- One of two boards that form a front corner foot of a traditional armoire: an ogee bracket foot in dark red cherry.
- Datum: the foot's outer corner at the sole; x along the board, y up, depth inward from the outer face.
- An equal and opposite board leaves the corner at 90°.
- The base moulding's underside is at y 68. Its nose is flush with the foot's outer face, and it reaches 98 mm in.
- One board of each corner carries a bought M6 levelling glide: 28 mm pad, 25 mm stem, tee nut for a 7.5 mm hole. This board is used at the front of one corner and at the side of the other.
- Load: 1.1 kN through the glide. The armoire tips about the pad's front edge, so that should lie close to the outer face.
- 800 a year.

Cherry 38 mm thick leaves enough depth for the ogee, which thins the board to about 31 mm. The grain runs level, along the board. The sole is 115 mm long, and the scroll widens the top to about 180 mm under the moulding. Its curves of 28 and 38 mm radius suit an ordinary router cutter.

The corner end is mitred, so no end grain shows, and two 8 mm dowels cross the joint. Two more in the top edge locate the board under the moulding.

The glide's hole is 15 mm in from the outer face, which brings the pad's edge within 1 mm of it. Moving it further out would thin the 4 mm of wood left beside the hole at the ogee's hollow. The hole is 27 mm deep for the 25 mm stem. Every board gets it, so the same part can stand at the front or at the side.

The part in OpenSCAD (millimetres):

```openscad
/*
Front foot A.

The origin is at the corner and the sole, but on the plane of the inner face: z runs outward,
so the outer face is at z = 38. The board runs from the corner toward -x.
*/

$fn = 96;

FOOT_H = 68;
DOWEL_HOLE = 8;
DOWEL_DEPTH = 17;
FOOT_T = 38;
FOOT_SOLE = 115;
FOOT_L = 182;
OGEE = [[5, FOOT_T], [14, 33], [26, 31], [42, 35], [56, FOOT_T - 0.5], [FOOT_H, 35]];
SCROLL_RISE = 10;
SCROLL_COVE = 28;
SCROLL_LOBE = 38;
FOOT_DOWELS = [65, 125];
FOOT_DOWEL_Z = 16;
FOOT_JOINT_Y = [16, 48];
FOOT_JOINT_Z = 12;
GLIDE_HOLE = [7.5, 27];
GLIDE_AT = [60, 23];

hand = -1;

knee_x = FOOT_SOLE + SCROLL_COVE;
knee_y = SCROLL_RISE + SCROLL_COVE;

eps = 0.1;
arc_steps = 48;
spline_steps = 24;

// Smooth cubic curve through the points p, with the chord lengths t as its parameter.
function chord(p, i) = i == 0 ? 0 : chord(p, i - 1) + norm(p[i] - p[i - 1]);

function divided(p, t, i, j) =
    i == j ? p[i] :
    let (s = sign(j - i))
    (divided(p, t, i + s, j) - divided(p, t, i, j - s)) / (t[j] - t[i]);

// Slope at an end, from the cubic through the four points nearest to it.
function end_slope(p, t, i, s) =
    divided(p, t, i, i + s)
    + (t[i] - t[i + s]) * divided(p, t, i, i + 2 * s)
    + (t[i] - t[i + s]) * (t[i] - t[i + 2 * s]) * divided(p, t, i, i + 3 * s);

// Inner slopes keep the curvature continuous: a forward sweep, then back substitution.
function sweep(p, t, i) =
    i == 0 ? [0, end_slope(p, t, 0, 1)] :
    let (
        a = t[i] - t[i - 1],
        b = t[i + 1] - t[i],
        prev = sweep(p, t, i - 1),
        den = 2 * (a + b) - b * prev[0],
        rhs = 3 * (b * divided(p, t, i - 1, i) + a * divided(p, t, i, i + 1))
    )
    [a / den, (rhs - b * prev[1]) / den];

function slope(p, t, i) =
    i == len(p) - 1 ? end_slope(p, t, i, -1) :
    let (s = sweep(p, t, i))
    s[1] - s[0] * slope(p, t, i + 1);

function spline(p) =
    let (
        n = len(p) - 1,
        t = [for (i = [0 : n]) chord(p, i)],
        m = [for (i = [0 : n]) slope(p, t, i)]
    )
    [
        for (i = [0 : n - 1], k = [0 : spline_steps - 1])
            let (u = k / spline_steps, v = 1 - u, h = t[i + 1] - t[i])
            v * v * (1 + 2 * u) * p[i] + u * u * (3 - 2 * u) * p[i + 1]
            + h * u * v * (v * m[i] - u * m[i + 1]),
        p[n]
    ];

function arc(centre, r, from, to) = [
    for (k = [0 : arc_steps])
        let (a = from + (to - from) * k / arc_steps)
        centre + r * [cos(a), sin(a)]
];

module scroll() {
    cove = arc([knee_x, SCROLL_RISE], SCROLL_COVE, 180, 90);
    lobe = arc([knee_x, knee_y + SCROLL_LOBE], SCROLL_LOBE, -90, 0);
    translate([0, 0, -eps])
        linear_extrude(FOOT_T + 2 * eps)
            polygon(concat(
                cove,
                [for (i = [1 : arc_steps]) lobe[i]],
                [
                    [-eps, knee_y + SCROLL_LOBE],
                    [-eps, -eps],
                    [FOOT_SOLE, -eps]
                ]
            ));
}

module mitre() {
    e = 2 * eps;
    translate([0, FOOT_H + eps, 0])
        rotate([90, 0, 0])
            linear_extrude(FOOT_H + 2 * eps)
                polygon([[-e, -e], [FOOT_T + e, -e], [-e, FOOT_T + e]]);
}

module board() {
    translate([-eps, 0, 0])
        rotate([90, 0, 90])
            linear_extrude(FOOT_L + eps)
                polygon(concat(
                    spline(OGEE),
                    [[FOOT_H, 0], [0, 0], [0, FOOT_T]]
                ));
}

// Blind hole that runs up from the origin.
module hole(d, depth) {
    translate([0, 0, -eps])
        cylinder(d = d, h = depth + eps);
}

mirror([hand < 0 ? 1 : 0, 0, 0])
    difference() {
        intersection() {
            board();
            scroll();
        }
        mitre();

        // Two holes in the top edge, then two in the mitre.
        for (x = FOOT_DOWELS)
            translate([x, FOOT_H, FOOT_DOWEL_Z])
                rotate([90, 0, 0])
                    hole(DOWEL_HOLE, DOWEL_DEPTH);
        for (y = FOOT_JOINT_Y)
            translate([FOOT_T - FOOT_JOINT_Z, y, FOOT_JOINT_Z])
                rotate([0, 45, 0])
                    hole(DOWEL_HOLE, DOWEL_DEPTH);

        // Every board is bored, so that it can stand at the front or at the side.
        translate([GLIDE_AT[0], 0, GLIDE_AT[1]])
            rotate([-90, 0, 0])
                hole(GLIDE_HOLE[0], GLIDE_HOLE[1]);
    }
```
